Covers and anchors the mainspring of a small music movement, and carries two bearings. Datum: the arbor's axis, and the base plate's top at z = 0; x points to the drum.

- Base plate: 2 mm studs at (−9.7, −11.5) and (10, 10.3), to be staked.
- Arbor: 6 mm core up to z 15.85, then a 2.88 mm journal to z 18.6, which runs here.
- Spring: strip from z 7.45 to 15.45. Its tail heads toward −x and ends in a 3.5 mm eye at (−8.8, −7.6), z 11.45. It pulls with 8 N, or 59 N if overwound.
- Drum: 2.4 mm pivot along x at y 0, z 9.9; its thrust face stands at x 9.23.
- A drive gear 22.1 mm across, below z 7.1, meshes outside the wall at +x.
- Other gears and their bracket stand in front (−y), beyond a plane 10.2 mm from the axis, square to a line 72° clockwise from x; one gear comes nearer, but only at x 10.4 or more. The bracket's foot also lies beyond that plane.
- Visible; indoors. 100,000 a year.

One shell has to anchor the spring and hold both bearings, so I draw it from 0.6 mm DC01 steel, then pierce, trim and plate it. Holes cut after the draw stay true to each other.

The cup is 24 mm across and 16.8 mm high, which leaves 0.35 mm above the arbor's core. Its top has a 3 mm bearing hole. A flat 9.2 mm from the axis gives the drum's pivot a square wall with a 2.5 mm hole. A second flat, turned 72°, clears the gears in front.

Below z 7.5 the wall and flange are cut away toward the drum and the front, so that the drive gear can reach out and the bracket's foot fits. The flange keeps two ears for the studs.

A window in the round wall leaves a tongue 3 mm wide and 2 mm long. The spring's eye hooks over it close to its root, where the pull bends it least.

The model, in CadQuery:

```python
"""Spring housing."""

from math import acos, atan2, cos, degrees, hypot, radians, sin
import cadquery as cq

ARBOR = (12.6, 31.4)  # x and y from the base plate's front left corner; the model itself stands on the arbor's axis
HOUSING_R, HOUSING_FLAT, HOUSING_H, HOUSING_T = 12, 9.2, 16.8, 0.6
FLAT_ANGLES, HOUSING_CORNER, HOUSING_EDGE, FLANGE_R = (0, -72), 3, 1.8, 12.6
EARS, EAR_R = [(-9.7, -11.5), (10, 10.3)], 2.3
STUD_D = 2
STUD_PLAY = 0.1
SPRING_WINDOW = (-7.8, 5.4), (-2.4, 15.6)  # y and z
TONGUE_L, TONGUE_W = 2, 3  # on the window's edge, through the spring's eye
GEAR_GAP = (-4.7, 7.6, 7.5)  # the wall is cut away right of x, in front of y and below z
TOP_D = 3
SPRING_H = 8
SPRING_Z = 7.45
DRUM = (ARBOR[1], 9.9)  # y (from that corner too, so level with the arbor) and z of the axis
DRUM_PIVOT_D = 2.5


def ray(r, angle):
    return cq.Vector(r * cos(radians(angle)), r * sin(radians(angle)))


def box_between(a, b):
    """The corners of a rectangle from a to b."""
    return a, (b[0], a[1]), b, (a[0], b[1])


def housing_form(inset):
    """The drawn cup on its plate: its outside, or with an inset of one thickness its inside."""
    plate = HOUSING_T - inset
    form = cq.Workplane(origin=(0, 0, plate)).circle(HOUSING_R - inset).extrude(HOUSING_H - HOUSING_T)
    for angle in FLAT_ANGLES:
        form = form.cut(
            cq.Workplane()
            .box(HOUSING_R, 2 * HOUSING_R, HOUSING_H, centered=(False, True, False))
            .translate((HOUSING_FLAT - inset, 0, plate))
            .rotate((0, 0, 0), (0, 0, 1), angle)
        )
    form = form.edges("|Z").fillet(HOUSING_CORNER - inset)
    form = form.faces(">Z").edges().fillet(HOUSING_EDGE - inset)
    form = form.union(cq.Workplane(origin=(0, 0, plate)).circle(2.5 * HOUSING_R).extrude(-(8 + inset)))
    reach = 2 * HOUSING_R
    foot = cq.selectors.BoxSelector(
        (-reach, -reach, plate - 0.1), (reach, reach, plate + 0.1), boundingbox=True
    )
    return form.edges(foot).fillet(HOUSING_T + inset)


def spring_window():
    """The window's corners in y and z, with the tongue that anchors the spring."""
    edge, middle = SPRING_WINDOW[0][0], SPRING_Z + SPRING_H / 2
    low, *corners = box_between((edge, middle - TONGUE_W / 2), (edge + TONGUE_L, middle + TONGUE_W / 2))
    return [*box_between(*SPRING_WINDOW), *corners[::-1], low]


outline = cq.Sketch().circle(FLANGE_R)
for x, y in EARS:
    spread = degrees(acos((FLANGE_R - EAR_R) / hypot(x, y)))
    a, b = (degrees(atan2(y, x)) + side * spread for side in (-1, 1))
    ear = cq.Vector(x, y)
    outline = outline.polygon(
        [ray(FLANGE_R, a), ray(EAR_R, a) + ear, ray(EAR_R, b) + ear, ray(FLANGE_R, b), ray(FLANGE_R, a)]
    )
outline = outline.push(EARS).circle(EAR_R).reset().clean()

housing = (
    housing_form(0)
    .cut(housing_form(HOUSING_T))
    .intersect(cq.Workplane(origin=(0, 0, -1)).placeSketch(outline).extrude(HOUSING_H + 2))
    .cut(
        cq.Workplane()
        .box(30, 30, 10, centered=False)
        .translate((GEAR_GAP[0], GEAR_GAP[1] - 30, GEAR_GAP[2] - 10))
    )
    .cut(cq.Workplane("YZ").polyline(spring_window()).close().extrude(-FLANGE_R))
    .cut(
        cq.Workplane("YZ")
        .workplane(offset=HOUSING_FLAT)
        .center(0, DRUM[1])
        .circle(DRUM_PIVOT_D / 2)
        .extrude(2, both=True)
    )
    .cut(cq.Workplane().pushPoints(EARS).circle((STUD_D + STUD_PLAY) / 2).extrude(2, both=True))
    .cut(cq.Workplane().circle(TOP_D / 2).extrude(HOUSING_H + 1))
)

result = housing
```
